On the track tensioner a coil spring pushes a flat bar backward. Design the piece between them.

Take the spring's axis as datum. The spring is 25 mm across and slides over a fixed 12 mm rod; your piece rides on that rod in a dry plain bush, 14 mm outside and 10 long. The bar is 10 thick and 25 wide at its end, and meets your rear face 15 to 25 mm below the axis. At full stroke a fixed block stops your front face: its lower end is 16 above the axis, and it spans 1.5 to 13.5 mm toward the beam. The beam's back is 13.5 mm from the axis, and a road wheel passes 16.5 mm away on the other side.

The spring gives up to 1.67 kN, the block another 0.8 kN. Mud and water get everywhere. 800 a year.

Spring, rod, bar and stop all meet in one plane across the rod, so a flat plate is enough: 25 wide, 55 high and 10 thick, laser cut from S355 and welded across the bar's end.

The width covers the spring and leaves 1 mm to the beam. The plate reaches 29 below the axis, past the bar for its lower weld, and 26 above it, which gives the stop block 10 mm of overlap.

The weakest place is just above the bar. Spring and stop together bend it with 1.67 × 15 + 0.8 × 36 = 54 N m, or 130 MPa in a 25 × 10 section. The 10 mm thickness also holds the bush over its full length, with 5.5 mm of steel on each side.

Welding pulls the plate, so the 14 mm bore is drilled and reamed afterwards and masked when the bar is coated.

The model, in FreeCAD:

```python
"""Recoil seat. Welded across the bar's end. It rides on the rod, and its top meets the recoil stop."""

import FreeCAD as App
import Part
from FreeCAD import Vector

BEAM_Z = 150
TENSION_NUT_AF = 22
TENSION_Z = BEAM_Z - 23  # middle of the nut that is welded under the bar; its upper flat is the bar's underside
RECOIL_D = 25
RECOIL_Z = 163
RECOIL_BAR_T = 10
RECOIL_STOP_Z = 179
ROD_BUSH_D = 14

foot = TENSION_Z + TENSION_NUT_AF / 2 - 4
piece = Part.makeBox(
    RECOIL_D, RECOIL_STOP_Z + 10 - foot, RECOIL_BAR_T, Vector(-RECOIL_D / 2, foot - RECOIL_Z, 0)
)
upright = [e for e in piece.Edges if e.BoundBox.ZLength > RECOIL_BAR_T / 2]
piece = piece.makeFillet(2, upright)
piece = piece.cut(Part.makeCylinder(ROD_BUSH_D / 2, RECOIL_BAR_T + 2, Vector(0, 0, -1)))

result = piece
Part.show(result)
```
